To clamp a floodlight to a hollow crossbar, the user turns an M6 × 35 hexagon bolt by hand, with up to 2 N m, and this is the grip on that bolt. Take the top of the 12 mm steel washer on the bar as datum: a steel bush, 9 mm across and 7 mm long, stands on it, and on the bush sits the bolt's head, 10 mm across flats and 4 mm high. The clamping force must go through steel only, the grip must never turn on the bolt, and it is used outdoors with cold or gloved fingers; 100,000 are needed a year.

PA6 is moulded straight over the bolt and its bush, so nothing has to be pressed or glued, and the hexagon itself carries the torque.

The boss ends 1.6 mm above the washer. Only the bush touches it, so the plastic is never squeezed and cannot creep and loosen the lamp. Above the bolt's head lie 4.1 mm of plastic.

The head is 30 mm across with six flutes, 2 mm deep, between rounded lobes; 2 N m then takes about 67 N on each of two opposite lobes. A 3 mm radius rounds its top edge. It is cored from below to walls of about 2.2 mm, to keep the moulding from sinking and to save material.

The boss is 13.5 mm across, which leaves about 1 mm at the hexagon's corners. That is the thinnest place, and a hard turn in frost should be tested there.

CAD program (FreeCAD, mm):

```python
"""Lamp knob. Z = 0 is the lower end of its boss, 1.6 mm above the top of the washer."""

from math import acos, atan2, cos, pi, radians, sin, tan
import FreeCAD as App
import Part
from FreeCAD import Vector

DRAFT = 0.6
SLOPE = tan(radians(DRAFT))
HEX_AF = 10
BOLT_HEAD = 4
LOBES, LOBE_R, FLUTE_R, FLUTE_DEPTH = 6, 3.5, 6, 2
LAMP_KNOB_D, LAMP_BOSS_D, LAMP_BOSS_H, LAMP_KNOB_H = 30, 13.5, 5, 13.5
BUSH_D, BUSH_OUT = 9, 1.6  # a knob's steel bush, and how far it stands out of the boss
KNOB_WALL, BUSH_L = 2.2, 7
BOLT_Z = BUSH_L - BUSH_OUT


def polar(r, angle, z=0):
    return Vector(r * cos(angle), r * sin(angle), z)


def outline(d, inset, z):
    """The fluted outline of a knob's head, drawn in by inset."""
    half = pi / LOBES
    flute_at = d / 2 + FLUTE_R - FLUTE_DEPTH
    round_at = d / 2 - LOBE_R
    # each rounding touches the outer circle and a flute
    start = half - acos(
        (round_at**2 + flute_at**2 - (FLUTE_R + LOBE_R) ** 2) / (2 * round_at * flute_at)
    )
    centre = polar(round_at, start)
    to_flute = polar(flute_at, half) - centre
    end = atan2(to_flute.y, to_flute.x)
    side = [centre + polar(LOBE_R - inset, a) for a in (start, (start + end) / 2, end)]
    lobe = [Vector(p.x, -p.y, 0) for p in reversed(side)]
    lobe += [polar(d / 2 - inset, 0)] + side + [polar(flute_at - FLUTE_R - inset, half)]

    points = []
    for i in range(LOBES):
        turn = App.Rotation(Vector(0, 0, 1), i * 360 / LOBES)
        points += [turn.multVec(p) + Vector(0, 0, z) for p in lobe]
    points.append(points[0])
    return Part.Wire(
        [Part.Arc(*points[i : i + 3]).toShape() for i in range(0, len(points) - 1, 2)]
    )


def star(d, low, top, inset=0):
    """A knob's fluted head, or the room that lies inset within it."""
    height = top - low - inset
    upper = outline(d, inset + height * tan(radians(2)), low + height)  # 2 degrees of draft
    return Part.makeLoft([outline(d, inset, low), upper], True, True)


def knob(d, boss_d, boss_h, top, edge_r):
    head = star(d, boss_h, top)
    top_face = max(head.Faces, key=lambda f: f.CenterOfMass.z)
    head = head.makeFillet(edge_r, top_face.Edges)
    head = head.cut(star(d, boss_h, top, KNOB_WALL))  # cored from below
    boss = Part.makeCone(boss_d / 2, boss_d / 2 + top * SLOPE, top)
    return head.fuse(boss).removeSplitter()


def knob_steel():
    """What a knob is moulded over: its bolt's head, and the bush that takes the clamping force from it."""
    corners = [polar(HEX_AF / 2 / cos(radians(30)), radians(60 * i), BOLT_Z) for i in range(6)]
    hexagon = Part.Face(Part.makePolygon(corners + corners[:1]))
    head = hexagon.extrude(Vector(0, 0, BOLT_HEAD))
    bush = Part.makeCylinder(BUSH_D / 2, BUSH_L, Vector(0, 0, -BUSH_OUT))
    return head.fuse(bush)


result = knob(LAMP_KNOB_D, LAMP_BOSS_D, LAMP_BOSS_H, LAMP_KNOB_H, 3).cut(knob_steel())
Part.show(result)
```
